The knee motor of a walking robot needs a mount beside the round knee housing.

Origin: the knee's axis, at the housing's belt-side face; x points to the motor. The housing is 100 mm across. Two ears on it have M6 threads 58 mm from the axis, 35° to either side of x. Their faces lie 8 mm below the origin's face.

The motor's jacket has a 40 mm sleeve that passes down through the mount, and a 50 x 46 mm flange whose underside must lie level with the housing's face. The flange is tapped M4 on a 38 mm square; screws come from below. With the belt tight, the motor's axis is 74.4 mm from the knee's. Allow 3 mm of travel for tensioning.

The belt pulls up to 250 N, 13 mm above the flange's seat. The motor jerks with every step. Make four a year.

The ears lie 8 mm below the level that the motor's flange needs, so an 8 mm plate fills the step exactly. It is milled from 7075, from both sides.

The plate is 52 mm wide round the motor and widens to two 16 mm lobes over the ears. Two M6 countersunk screws hold it and leave the belt's side flush. Its inner edge follows the housing at 50.3 mm radius, 0.3 mm clear, so the ears alone set its place.

The sleeve passes through a slot 41 mm wide and 44 mm long. Four 4.5 mm slots beside it let the M4 screws travel the same 3 mm.

Only 5.5 mm of metal is left on either side of the large slot. That is the weak section: 250 N x 17 mm to the plate's middle / 117 mm³ = 36 MPa, far below what 7075 bears, even with a shock at every step.

The part in build123d (millimetres):

```python
"""Knee bracket. Carries the knee's motor, x from the knee's axis. With it off, the outer thigh fits on the mill, where its seats are bored"""

import math
from build123d import *

INSIDE_R = 7  # inside corners of milled outlines
CLEARANCE = {3: 3.4, 4: 4.5, 5: 5.5, 6: 6.6}
BELT_PITCH = 5
BELTS = {"Yaw belt": (18, 45, 54), "Hip roll belt": (18, 48, 67), "Hip belt": (18, 28, 74), "Knee belt": (24, 36, 60),
         "Ankle belt": (18, 28, 70), "Roll belt": (18, 36, 60)}  # teeth: motor, gear, belt
JACKET_D = 40
MOUNT_PITCH = 36
TENSION = 3
TAPPED_PITCH = 38
LUG_W, LUG_END, LUG_T = 52, 27, 8
KNEE_D = 100
EAR_REACH, EAR_ANGLE, EAR_D, BRACKET_GAP = 58, 35, 16, 0.3  # two ears on the knee's housing carry the motor's bracket


def sin(degrees):
    return math.sin(math.radians(degrees))


def cos(degrees):
    return math.cos(math.radians(degrees))


def centres(belt):
    """Distance between the two pulleys of a stock belt."""
    small, large, teeth = BELTS[belt]
    free = (teeth - (small + large) / 2) * BELT_PITCH
    step = (large - small) * BELT_PITCH / math.pi
    return (free + math.sqrt(free ** 2 - 2 * step ** 2)) / 4


def grid(a, b):
    return GridLocations(a, b, 2, 2).local_locations


def spots(points, z=0):
    return [Pos(x, y, z) for x, y in points]


def on(face, places):
    return [face * place for place in places]


def corners(points):
    """An outline of (diameter, z) or (diameter, z, chamfer) as plain (radius, z) points."""
    ring, out = [Vector(p[0] / 2, p[1]) for p in points], []
    for k, here in enumerate(ring):
        size = points[k][2] if len(points[k]) > 2 else 0
        near = (ring[k - 1], ring[(k + 1) % len(ring)])
        out += [here + (other - here).normalized() * size for other in near] if size else [here]
    return [(p.X, p.Y) for p in out]


def section(points):
    """Half section of a round piece about z."""
    return Face(Wire.make_polygon([(r, 0, z) for r, z in corners(points)]))


def bore(places, steps):
    """Takes a round room with the given half section out of the piece at each place."""
    room = Solid.revolve(section([(0, steps[0][1]), *steps, *([(0, steps[-1][1])] if steps[-1][0] else [])]), 360, Axis.Z)
    add([room.moved(place) for place in places], mode=Mode.SUBTRACT)


def holes(places, d, depth):
    bore(places, [(d, 0), (d, -depth)])


def countersunk(places, size, depth):
    mouth, hole = 2.24 * size, CLEARANCE[size]
    bore(places, [(mouth, 0), (hole, (hole - mouth) / 2), (hole, -depth)])


def ease(sketch, inside=INSIDE_R, outside=0):
    """Rounds the inside corners of the sketch being built, and its outside corners if a radius is given."""
    for radius, hollow in ((inside, True), (outside, False)):
        found = []
        for face in sketch.faces() if radius else []:
            for corner in face.vertices():
                ways = [e.tangent_at(0) if (e @ 0 - corner.center()).length < 1e-4 else -e.tangent_at(1)
                        for e in face.edges() if not e.is_closed and min((e @ t - corner.center()).length for t in (0, 1)) < 1e-4]
                between = ways[0] + ways[1] if len(ways) == 2 else Vector()
                if between.length > 0.02 and face.is_inside(corner.center() + between.normalized() * 0.05) != hollow:
                    found.append(corner)
        if found:
            fillet(found, radius)


def layer(sketch, z0, z1, mode=Mode.ADD, face=Location()):
    """Extrudes a sketch between two heights over a face."""
    extrude(sketch.moved(face * Pos(0, 0, z0)), z1 - z0, dir=Plane(face).z_dir, mode=mode)


def window(x0, x1, y0, y1, radius):
    with BuildSketch(mode=Mode.PRIVATE) as sketch:
        with Locations(((x0 + x1) / 2, (y0 + y1) / 2)):
            RectangleRounded(abs(x1 - x0), abs(y1 - y0), radius)
    return sketch.sketch


def tension_slots(face, width, places=(Location(),)):
    with BuildSketch(mode=Mode.PRIVATE) as slots:
        with Locations(*places):
            SlotCenterToCenter(TENSION, width)
    layer(slots.sketch, -LUG_T, 0, Mode.SUBTRACT, face)


def motor_seat(face, slotted=False):
    """Slot in which a motor's jacket slides to tension its belt, and the four threads that clamp it, or four slots for the screws of a tapped jacket."""
    tension_slots(face, JACKET_D + 1)
    if slotted:
        tension_slots(face, CLEARANCE[4], grid(TAPPED_PITCH, TAPPED_PITCH))
    else:
        holes(on(face, grid(MOUNT_PITCH, MOUNT_PITCH)), 4, LUG_T)


EAR_SCREWS = [(EAR_REACH * cos(EAR_ANGLE), side * EAR_REACH * sin(EAR_ANGLE)) for side in (-1, 1)]  # x toward the knee's motor

(ear_x, ear_y), motor_x = EAR_SCREWS[1], centres("Knee belt")
with BuildPart() as bracket:
    with BuildSketch() as plan:
        add(window(0, motor_x + LUG_END, -LUG_W / 2, LUG_W / 2, 6))
        with Locations((ear_x, 0)):
            SlotCenterToCenter(2 * ear_y, EAR_D, rotation=90)
        Circle(KNEE_D / 2 + BRACKET_GAP, mode=Mode.SUBTRACT)
        ease(plan)
    extrude(amount=-LUG_T)
    motor_seat(Pos(motor_x, 0, 0), slotted=True)
    countersunk(spots(EAR_SCREWS), 6, LUG_T)

result = bracket.part
```
